The wedge hook turns a piston's 20 mm stroke into 16 mm of equal motion of three gripper jaws, both ways. Datum: its tip plane with the gripper closed, positive towards the piston.

- Jaws at 120°: slots 8 mm thick and 22 mm wide behind lips 8 mm thick and 10 mm apart, slanted 39° from the axis, outwards towards the piston. The slot's outer face meets the datum at r 39.5. Closed, the jaws' backs lie at +7.
- Pocket: Ø42 hub, 25 mm wide arms to r 49, ceiling at +12.5.
- Guide bore Ø32 from +12.5 to +22.5, with a rod seal.
- Piston: Ø31 recess 1.5 mm deep, shoulder at +42.5. An M10 screw reaches 22 mm into this part. A 3 mm spring pin at r 12 clocks the piston; a 14 x 1.5 O-ring seals the joint.
- Pull 10 kN, push 10.6 kN at 8 bar, in greased sliding.
- It is inserted from the jaw side.

Closed, only 7 mm of each head is hooked. That gives two strips 5 mm wide and 9 mm long, 90 mm². A third of the pull is 3,325 N, or 5,280 N square to the ramp, so 59 MPa while sliding. This calls for a hard surface on a tough core: 16MnCr5, case-hardened, then ground on ramps and shank to leave 0.04 mm of play in the jaws.

The blank is turned from bar and the arms are milled by indexing. Each head is 20 mm wide and 8 mm thick on an 8 mm web, with R1 at the roots against notch stress. Radii of 36 mm between the arms leave a core reaching r 17, so the whole Ø31.93 shank stands on solid steel.

Chamfers of 1 mm lead the heads into the jaws, and one of 1.2 mm leads the shank through its seal. The M10 thread starts 8 mm deep, which gives the screw length to stretch.

The part in OpenSCAD (millimetres):

```openscad
// Wedge hook. Origin: the middle of its tip.

$fn = 180;
eps = 0.01;

JAW_ANGLES = [0, 120, 240];
PISTON_STROKE = 20;
ROD_D = 32;
RAMP = 39;  // steep enough for the jaw's stroke plus the hook's backlash
ROD_PLAY = 0.07;
HOOK_PLAY = 0.04;  // between ground ramps; for the rated grip, ramps and guides are greased anew every million cycles
SEAM_Z = 74.5;
BOSS_Z = 44.5;
SHANK_SEAL = [14, 1.5];
SPIGOT_L = 3;
NOSE_Z = 2;
TIP_Z = NOSE_Z + PISTON_STROKE;  // open, it is level with the jaws' noses; closed, it is still hooked 7 deep
WEDGE_H = 12;
WEDGE_D = 93;
WEDGE_BLEND = 36;
SHANK_ROOT = 0.8;
HOOK_R = 39.5;
HOOK_T = 8;
HOOK_W = 20;
WEB_W = 8;
LIP_T = 8;
HOOK_GAP = 0.3;
HOOK_ROOT = 1;  // radius at every root of heads and lips
HOOK_LEAD = 1;  // lead-in chamfers, and where they start
HOOK_LEAD_R = 34;
PILOT_D = 31;
PILOT_L = 1.5;
PILOT_PLAY = 0.04;
PILOT_EDGE = 0.4;
SHANK_LEAD = 1.2;
SHANK_THREAD = 26;
STRETCH_D = 10.5;
STRETCH_L = 8;
SHANK_GROOVE_R = (SHANK_SEAL[0] + SHANK_SEAL[1]) / 2;
SHANK_GROOVE_W = 2;
SHANK_GROOVE_DEPTH = 1.15;
PIN_D = 3;
PIN_R = 12;
PIN_DEPTH = 6;
STOP_T = 12.5;
RIM_Z = SEAM_Z - SPIGOT_L - STOP_T;
DISH_DEPTH = BOSS_Z + PISTON_STROKE - RIM_Z;
WEDGE_L = RIM_Z + DISH_DEPTH + PILOT_L - TIP_Z;
THREAD_D = 10;
PITCH = 1.5;
TAP_DRILL = 8.5;
DRILL_POINT = 140;

function point_length(d) = d / 2 / tan(DRILL_POINT / 2);

// Depth of the tap drill under a blind thread.
function drilled_for(thread) = thread + 3 * PITCH;

module blind_hole(d, depth) {
    rotate_extrude()
        polygon([[0, eps], [0, -depth - point_length(d)], [d / 2, -depth], [d / 2, eps]]);
}

module tapped_hole(m, thread) {
    blind_hole(TAP_DRILL, drilled_for(thread));
    translate([0, 0, -thread])
        cylinder(d = m, h = thread + eps);
}

module star() {
    offset(r = -WEDGE_BLEND) offset(delta = WEDGE_BLEND)
        for (a = JAW_ANGLES)
            rotate(a) translate([0, -HOOK_W / 2]) square([WEDGE_D, HOOK_W]);
}

// Chamfers on the rim and on both sides lead each head into its jaw
module rim() {
    cylinder(d = WEDGE_D, h = WEDGE_H - HOOK_LEAD);
    translate([0, 0, WEDGE_H - HOOK_LEAD])
        cylinder(r1 = WEDGE_D / 2, r2 = WEDGE_D / 2 - HOOK_LEAD, h = HOOK_LEAD);
}

module side_chamfers() {
    for (side = [1, -1])
        translate([HOOK_LEAD_R, side * HOOK_W / 2, WEDGE_H])
            rotate([0, 90, 0])
                cylinder(r = HOOK_LEAD, h = WEDGE_D / 2, $fn = 4);
}

// Each arm ends in a slanted T-head: its outer face opens the jaw, the two grooves take the jaw's lips
module head_cuts() {
    groove = [LIP_T + HOOK_GAP + HOOK_PLAY / 2, HOOK_T];

    translate([HOOK_R, 0, 0])
        rotate([0, RAMP, 0])
            linear_extrude(4 * WEDGE_H, center = true) {
                translate([-HOOK_PLAY / 2, -HOOK_W])
                    square([HOOK_T, 2 * HOOK_W]);
                for (side = [1, -1])
                    translate([-HOOK_T - LIP_T - HOOK_GAP, side * (WEB_W + HOOK_T) / 2 - HOOK_T / 2])
                        offset(r = HOOK_ROOT) offset(delta = -HOOK_ROOT)
                            square(groove);
            }
}

module head() {
    difference() {
        intersection() {
            translate([0, 0, -eps])
                linear_extrude(WEDGE_H + 2 * eps) star();
            rim();
        }
        for (a = JAW_ANGLES)
            rotate(a) {
                side_chamfers();
                head_cuts();
            }
    }
}

module shank() {
    shank = (ROD_D - ROD_PLAY) / 2;
    pilot = (PILOT_D - PILOT_PLAY) / 2;
    shoulder = WEDGE_L - PILOT_L;
    root = [for (a = [270 : -5 : 180])
        [shank + SHANK_ROOT + SHANK_ROOT * cos(a), WEDGE_H + SHANK_ROOT + SHANK_ROOT * sin(a)]];

    rotate_extrude()
        polygon(concat(
            [[0, WEDGE_H - eps], [shank + SHANK_ROOT, WEDGE_H - eps]],
            root,
            [[shank, shoulder - SHANK_LEAD], [pilot, shoulder], [pilot, WEDGE_L - PILOT_EDGE],
             [pilot - PILOT_EDGE, WEDGE_L], [0, WEDGE_L]]
        ));
}

// A seal in its end keeps the air from passing the piston along the screw
module seal_groove() {
    translate([0, 0, -SHANK_GROOVE_DEPTH])
        linear_extrude(SHANK_GROOVE_DEPTH + eps)
            difference() {
                circle(SHANK_GROOVE_R + SHANK_GROOVE_W / 2);
                circle(SHANK_GROOVE_R - SHANK_GROOVE_W / 2);
            }
}

// Shank, with a lead-in for the rod seal, a pilot and a pin for the piston, and a thread that starts deep enough for the screw to stretch
difference() {
    union() {
        head();
        shank();
    }
    translate([0, 0, WEDGE_L]) {
        tapped_hole(THREAD_D, SHANK_THREAD);
        blind_hole(STRETCH_D, STRETCH_L);
        translate([PIN_R, 0, -PIN_DEPTH])
            cylinder(d = PIN_D, h = PIN_DEPTH + eps);
        seal_groove();
    }
}
```
